- Carries 56 contacts and eight boards on a computer card.
- Datum, mm: x from the left side, y back from the front face of the cover's front wall, z toward the card, whose surface is z = 14.7.
- Contacts: x = 2.7 to 15.3 at 1.8, y = 3.75 to 11.85 at 1.35. Forks 1.1 x 0.2, z = 11.3 to 13.7; barbed stems 0.6 x 0.2 beyond.
- Boards: 0.6 thick, edge z = 13.2, rear y = 12.8; notch y = 1.9 to 2.9, open toward the card, 1.5 deep. Each is pushed and pulled with 7 N along y.
- Cover: wall back y = 2, step z = 11.1; groove to y = 1.2, z = 12.3 to 13.4; 0.4 slot at x = 1.1; roof end y = 12.9, top z = 4.1; oblong pegs 0.8 x 1.4 at x = 1.8, 5.4, 10.8, 14.4, z = 2.7.
- Guide pins: x = 2.7 and 9.9, y = 13; shanks 0.5 x 0.3 x 1.1, with collars 0.7 x 0.3 within 0.25 of the card's surface.
- Width limit 16.2; soldering 245 °C.
- Yearly: 200,000.

Contacts and boards all enter along z, so I mould the base in that direction, with one slide for the peg holes. PPS-GF40 stands the soldering heat.

The floor is 3.6 mm thick. Each fork gets a loose pocket of 1.2 x 0.3 mm, and each stem a seat of exactly 0.6 x 0.2 mm, so that its barbs bite and it stands straight.

Board slots are 0.76 mm wide. At the front each ends in a 0.8 mm lip that sits in the board's notch and takes the 7 N pull; a tapered crush rib closes the 0.1 mm gap. The push goes into the rear wall, where 0.7 mm ribs keep the boards upright.

Seven tongues and a round-nosed key enter the cover's front wall and locate it. Outside the last slot the wall would be under 0.5 mm thick, so it is cut down to a kerb round the fork roots.

The part in FreeCAD (millimetres):

```python
"""Base."""

from math import radians, tan
import FreeCAD as App
import Part
from FreeCAD import Vector

PITCH, COLUMNS = 1.8, 9  # the first column stays empty
TAIL_PITCH, TAIL_ROWS, ROW_A = 1.35, 7, 3.75
WIDTH = COLUMNS * PITCH
DRAFT, PLAY, LEAD = 0.5, 0.1, 0.15  # play and lead-ins
KERB = 0.85  # the half wall beside the last wafer fills only so far, so it is a frame round that wafer's edges
WALL = 2.0
WALL_STEP = 2.7
ROOF, ROOF_END = 4.2, 12.8
SLOT, SPARE_SLOT = 0.76, 0.4
SPARE_X = 1.1  # the empty slot stands a little inboard of its column, for a wall that fills
PEG = 0.8
PEG_STRAIGHT = 0.6
PEG_Z = 2.7
FLOOR_IN, CARD_FACE = 11.1, 14.7
REAR, REAR_END, REAR_RIB, BASE_WIDTH = 13.8, 0.2, 0.7, 16.1
NOTCH_Z, NOTCH_DEPTH, NOTCH_ROOT, NOTCH_MOUTH = 13.4, 0.5, 0.6, 1.1
RELIEF, RELIEF_DEPTH = (0.9, 0.55), 0.2
LIP, LIP_Z, CRUSH = 0.8, 12.2, 0.05
TONGUE, TONGUE_LENGTH = 1.0, 0.7
SEAT = 13.2  # the mounting edge
STRIP = 0.2
STEM = 0.6
SHOULDER_Z = 13.7
FORK = 1.1
GUIDE_COLUMNS, GUIDE_Y = (1, 5), 13.0
GUIDE = 0.5
GUIDE_STRIP = 0.3
GUIDE_COLLAR = 0.7
COLLAR_DEPTH, GUIDE_DEPTH = 0.25, 1.1
COLUMN_X = [PITCH * (k + 0.5) for k in range(COLUMNS)]
WAFER_X = COLUMN_X[1:]
RIB_X = [x - PITCH / 2 for x in WAFER_X]
PEG_X = [RIB_X[k] for k in (0, 2, 5, 7)]
TAIL_Y = [ROW_A + TAIL_PITCH * k for k in range(TAIL_ROWS)]
TAILS = [(x, y) for x in WAFER_X for y in TAIL_Y]
GUIDES = [(COLUMN_X[k], GUIDE_Y) for k in GUIDE_COLUMNS]
LEAN = tan(radians(DRAFT))
FORK_ROOT = SEAT + PLAY  # the roof sets each wafer's depth in its forks, and the solder fixes it there
FORK_ROOM = (FORK + PLAY, STRIP + PLAY)
PEG_HOLE = PEG + PLAY


def prism(points, direction):
    """A closed outline, extruded."""
    return Part.Face(Part.makePolygon(points)).extrude(direction)


def block(x, y, size, low, high):
    """A box centred on (x, y), between two heights."""
    dx, dy = size
    return Part.makeBox(dx, dy, high - low, Vector(x - dx / 2, y - dy / 2, low))


def drafted_block(x, y, size, top, bottom):
    """A box centred on (x, y) that narrows downwards by the draft."""
    dx, dy = size[0] / 2, size[1] / 2
    height = top - bottom
    inset = height * LEAN
    wedge = Part.makeWedge(
        -dx, 0, -dy, inset - dy, inset - dx,
        dx, height, dy, dy - inset, dx - inset,
    )
    return wedge.rotated(Vector(0, 0, 0), Vector(1, 0, 0), -90).translated(Vector(x, y, top))


def rounded_slot(length, width, height):
    """A round-ended bar along y, centred on the origin and rising from z = 0."""
    r, s = width / 2, (length - width) / 2
    outline = Part.Wire([
        Part.LineSegment(Vector(r, -s, 0), Vector(r, s, 0)).toShape(),
        Part.Arc(Vector(r, s, 0), Vector(0, s + r, 0), Vector(-r, s, 0)).toShape(),
        Part.LineSegment(Vector(-r, s, 0), Vector(-r, -s, 0)).toShape(),
        Part.Arc(Vector(-r, -s, 0), Vector(0, -s - r, 0), Vector(r, -s, 0)).toShape(),
    ])
    return Part.Face(outline).extrude(Vector(0, 0, height))


def both_sides(half):
    """A closed symmetric outline from its right half. A corner is (x, y)."""
    return half + [(-x, y) for x, y in reversed(half)] + half[:1]


def rear_wall_y(z):
    """The drafted inside of the base's rear wall, on which the roof's end bears."""
    return ROOF_END + (FLOOR_IN - z) * LEAN


def roof_z(y):
    """The drafted inside of the roof, on which the base's rear ribs bear."""
    return ROOF - (y - WALL_STEP) * LEAN


# floor and rear wall
profile = [
    (rear_wall_y(0), 0),
    (REAR, 0),
    (REAR, NOTCH_Z),
    (WALL, NOTCH_Z),
    (WALL, FLOOR_IN),
    (ROOF_END, FLOOR_IN),
    (rear_wall_y(0), 0),
]
base = prism([Vector(0, y, z) for y, z in profile], Vector(WIDTH, 0, 0))

# ribs that form the rear slots; their ends bear on the roof
ribs = [
    drafted_block(x, ROOF_END, (PITCH - SLOT, 2 * REAR_RIB), FLOOR_IN, roof_z(ROOF_END - REAR_RIB))
    for x in (*RIB_X, WIDTH)
]
base = base.fuse(ribs)

# drafted outside
plan = (BASE_WIDTH, REAR - WALL)
base = base.common(drafted_block(WIDTH / 2, (WALL + REAR) / 2, plan, NOTCH_Z, REAR_END))

# the face that sits on the card, its rear edge notched between the columns
notch = both_sides([(NOTCH_ROOT / 2, -NOTCH_DEPTH), (NOTCH_MOUTH / 2, 0)])
notches = [
    prism([Vector(x + dx, REAR + dy, NOTCH_Z) for dx, dy in notch], Vector(0, 0, CARD_FACE - NOTCH_Z))
    for x in (0, *RIB_X, WIDTH)
]
notched = block(WIDTH / 2, (WALL + REAR) / 2, plan, NOTCH_Z, CARD_FACE).cut(notches)
base = base.fuse(notched)

# tongues for the cover's front wall, and a round-nosed key for its empty slot, which locates it sideways
tongues = [
    Part.makeBox(
        PITCH - SLOT, LIP + TONGUE_LENGTH, TONGUE,
        Vector(x - (PITCH - SLOT) / 2, WALL - TONGUE_LENGTH, NOTCH_Z - TONGUE),
    )
    for x in RIB_X[1:]
]
key = rounded_slot(2 * TONGUE_LENGTH, SPARE_SLOT, NOTCH_Z - FLOOR_IN).translated(Vector(SPARE_X, WALL, FLOOR_IN))
base = base.fuse(tongues + [key])

# floor slots with flared mouths, each closed by a lip that hooks the wafer's notch
for start, end, depth in ((WALL, WALL + LIP, LIP_Z), (WALL + LIP, ROOF_END, FORK_ROOT)):
    slots = [
        Part.makeBox(SLOT, end - start, depth - FLOOR_IN, Vector(x - SLOT / 2, start, FLOOR_IN))
        for x in WAFER_X
    ]
    base = base.cut(slots)
mouth = both_sides([(SLOT / 2 + PLAY, 0), (SLOT / 2, LEAD)])
mouths = [
    prism([Vector(x + dx, WALL, FLOOR_IN + dz) for dx, dz in mouth], Vector(0, ROOF_END - REAR_RIB - WALL, 0))
    for x in WAFER_X
]
base = base.cut(mouths)

# the last slot's outer wall is a kerb round the roots of the tines
kerb_room = Part.makeBox(
    PITCH - SLOT, ROOF_END - REAR_RIB - WALL, FORK_ROOT - KERB - FLOOR_IN,
    Vector(WIDTH - (PITCH - SLOT) / 2, WALL, FLOOR_IN),
)
base = base.cut(kerb_room)

# a crush rib on each lip wedges its wafer against the rear wall
crush_ribs = [
    Part.makeCone(PLAY / 2, PLAY + CRUSH, FORK_ROOT - LIP_Z, Vector(x, WALL + LIP, LIP_Z))
    for x in WAFER_X
]
base = base.fuse(crush_ribs)

# coring in the empty column
first, last = WALL + LIP, ROOF_END - REAR_RIB - PLAY
coring = rounded_slot(last - first, SPARE_SLOT, FORK_ROOT - FLOOR_IN)
base = base.cut(coring.translated(Vector(SPARE_X, (first + last) / 2, FLOOR_IN)))

# contact cavities: room for the fork, a seat that fits the barbed stem both ways, a relief round the tail
for size, low, high in (
    (FORK_ROOM, FLOOR_IN, SHOULDER_Z),
    ((STEM, STRIP), SHOULDER_Z, CARD_FACE),
    (RELIEF, CARD_FACE - RELIEF_DEPTH, CARD_FACE),
):
    base = base.cut([block(x, y, size, low, high) for x, y in TAILS])

# seats of the guide pins, which fit both ways too
for size, depth in (
    ((GUIDE, GUIDE_STRIP), GUIDE_DEPTH + PLAY),
    ((GUIDE_COLLAR + PLAY, GUIDE_STRIP + PLAY), COLLAR_DEPTH),
):
    base = base.cut([block(x, y, size, CARD_FACE - depth, CARD_FACE) for x, y in GUIDES])

# holes for the cover's pegs
peg_hole = rounded_slot(PEG_STRAIGHT + PEG_HOLE, PEG_HOLE, REAR - ROOF_END)
peg_hole = peg_hole.rotated(Vector(0, 0, 0), Vector(1, 0, 0), 90)
base = base.cut([peg_hole.translated(Vector(x, REAR, PEG_Z)) for x in PEG_X])

result = base.removeSplitter()
Part.show(result)
```
